A steered wheel of a small vehicle turns on two upright pivots, one in a 12 mm axle beam and one in a 12 mm arm above it. This block joins beam and arm, holds them 72 mm apart, and must keep their bearing seats in line although each is machined separately. Its centre lies 105 mm inboard of the pivots' axis, where a footprint of 60 mm along the vehicle by 34 mm across is free. At worst the wheel pushes the arm up with 880 N and inward with 640 N at the pivot's axis. 200 a year, used outdoors.

Alignment decides this part more than strength. I take flat aluminium bar of 45 x 30 mm, saw it and face both ends to 72 mm. Two 6 mm dowel holes on a diagonal, 36 mm apart, are reamed right through, so the beam below and the arm above are clocked by the very same holes. They are 0.02 mm under size, to grip the dowels. Two M8 threads on the other diagonal, 16 mm deep at each end, only clamp.

The push up and the push inward bend the block the same way: 880 N x 105 mm plus 640 N x about 77 mm is 141 N m at its foot. With the holes taken off, the section's modulus is about 6,400 mm³, so the stress is some 22 MPa. That leaves room for shocks without going to steel. It is anodised.

The part in build123d (millimetres):

```python
"""Fork block."""

from build123d import *

UP = (0, 0, 1)
SIDES = (1, -1)
PITCH = {3: 0.5, 4: 0.7, 5: 0.8, 6: 1, 8: 1.25}  # ISO metric coarse
LEAD_IN = 0.5
TIGHT = 0.02
FLOOR_Z, ROOF_Z = 77, 173  # heights of the vehicle's floor and roof plates: the beam lies on the one, the arm against the underside of the other
BAY_H = ROOF_Z - FLOOR_Z
BEAM_T = 12
BLOCK_L = 45
BLOCK_W = 30
BLOCK_THREAD = 16
BLOCK_DOWEL, BLOCK_SCREW = (16, 8), (13, -4)  # two dowels on one diagonal clock each joint, and two screws on the other only clamp it
BLOCK_H = BAY_H - 2 * BEAM_T
DOWEL_D = 6


def at(point, way=UP, x=None):
    """A place whose z axis points along way."""
    return Plane(origin=point, x_dir=x, z_dir=way).location


def blind_thread(size, depth):
    """A tapped hole at each current location, drilled three pitches deeper."""
    Hole(size / 2, depth)
    Hole((size - PITCH[size]) / 2, depth + 3 * PITCH[size])


def seat_hole(diameter, depth=None):
    """A reamed hole with its lead-in at each current location."""
    CounterSinkHole(diameter / 2, diameter / 2 + LEAD_IN, depth, counter_sink_angle=90)


DOWEL_PAIR, SCREW_PAIR = ([(s * x, s * y) for s in SIDES] for x, y in (BLOCK_DOWEL, BLOCK_SCREW))

with BuildPart() as block:
    Box(BLOCK_L, BLOCK_W, BLOCK_H)
    for s in SIDES:
        with Locations(*[at((x, y, s * BLOCK_H / 2), (0, 0, s)) for x, y in DOWEL_PAIR]):
            seat_hole(DOWEL_D - TIGHT, BLOCK_H / 2)
        with Locations(*[at((x, y, s * BLOCK_H / 2), (0, 0, s)) for x, y in SCREW_PAIR]):
            blind_thread(8, BLOCK_THREAD)

result = block.part
```
